A drone's motor controller hangs in the belly on a removable cover, with its heat sink in the airstream. Foam can't hold the cover's screws, so something bonded into the foam must.

Requirements, measured from the centre of the cover's inner face:
- The cover is 2 mm thick and is held by four 2.2 × 6.5 mm tapping screws on 58 mm across by 70 mm along.
- The controller, 47 mm wide and 85 mm long, is fixed to the cover and passes up through this part. Its leads leave at both ends.
- The foam pocket is 66.2 × 108.2 mm with 10 mm corners, and its roof is 5 mm above the datum.
- Load: 253 g of controller at 2 g, 5 N.
- The cover comes off for service.
- Outdoor use; 400 aircraft a year, one each.

The screws decide this part. After the 2 mm cover, 4.5 mm of each screw is left to bite, so I use the full 5 mm of the pocket. ASA takes tapping screws and weathers well, and a flat frame can be routed from sheet and drilled, without a mould. It must not be laser-cut: ASA then gives off toxic fumes, hydrogen cyanide among them, and its edges melt, which would spoil the pilot holes.

The outline is 66 × 108 mm with 10 mm corners, which leaves 0.1 mm for glue all round. The opening is 50 × 91 mm: 1.5 mm clear of the controller at each side and 3 mm at each end. That leaves side strips 8 mm wide. The four 1.75 mm pilot holes lie in the middle of those strips, with 4 mm from hole centre to either edge. At 5 N over four screws the load is slight; repeated removal of the cover will wear the threads first.

The model, in build123d:

```python
"""Controller frame."""

from build123d import *

CORNERS = ((1, 1), (-1, 1), (1, -1), (-1, -1))
PILOT = 1.75  # hole for a 2.2 tapping screw
SCREWED = 5
CRUISE_ESC = (47, 85, 16)
ESC_COVER = (66, 108, 2)
ESC_SCREWS = (58, 70)
CUT = Mode.SUBTRACT


def rounded(corners):
    """A face through corners (x, y, radius)."""
    with BuildSketch() as sketch:
        points = [c[:2] for c in corners]
        area = sum(a[0] * b[1] - a[1] * b[0] for a, b in zip(points, points[1:] + points[:1]))
        Polygon(*(points if area > 0 else points[::-1]), align=None)
        for x, y, radius in corners:
            if radius:
                fillet(sketch.vertices().sort_by_distance((x, y, 0))[0], radius)
    return sketch.face()


def plan(half, inset=0):
    """A symmetric outline from its starboard corners, listed from the front."""
    ends = {0: -inset, len(half) - 1: inset}
    side = [(x - inset, y + ends.get(k, 0), max(r - inset, 1)) for k, (x, y, r) in enumerate(half)]
    return rounded(side + [(-x, y, r) for x, y, r in side[::-1]])


def oblong(width, length, corner, y=0):
    return [(width / 2, y + length / 2, corner), (width / 2, y - length / 2, corner)]


def grid(width, length, y=0):
    return [(sx * width / 2, y + sy * length / 2) for sx, sy in CORNERS]


outline = plan(oblong(*ESC_COVER[:2], 10))
cutouts = [plan(oblong(CRUISE_ESC[0] + 3, CRUISE_ESC[1] + 6, 3))]
holes = [(PILOT, grid(*ESC_SCREWS))]
thick = SCREWED

with BuildPart() as piece:
    with BuildSketch():
        add(outline)
        for cutout in cutouts:
            add(cutout, mode=CUT)
        for d, places in holes:
            with Locations(*places):
                Circle(d / 2, mode=CUT)
    extrude(amount=thick)

result = piece.part
```
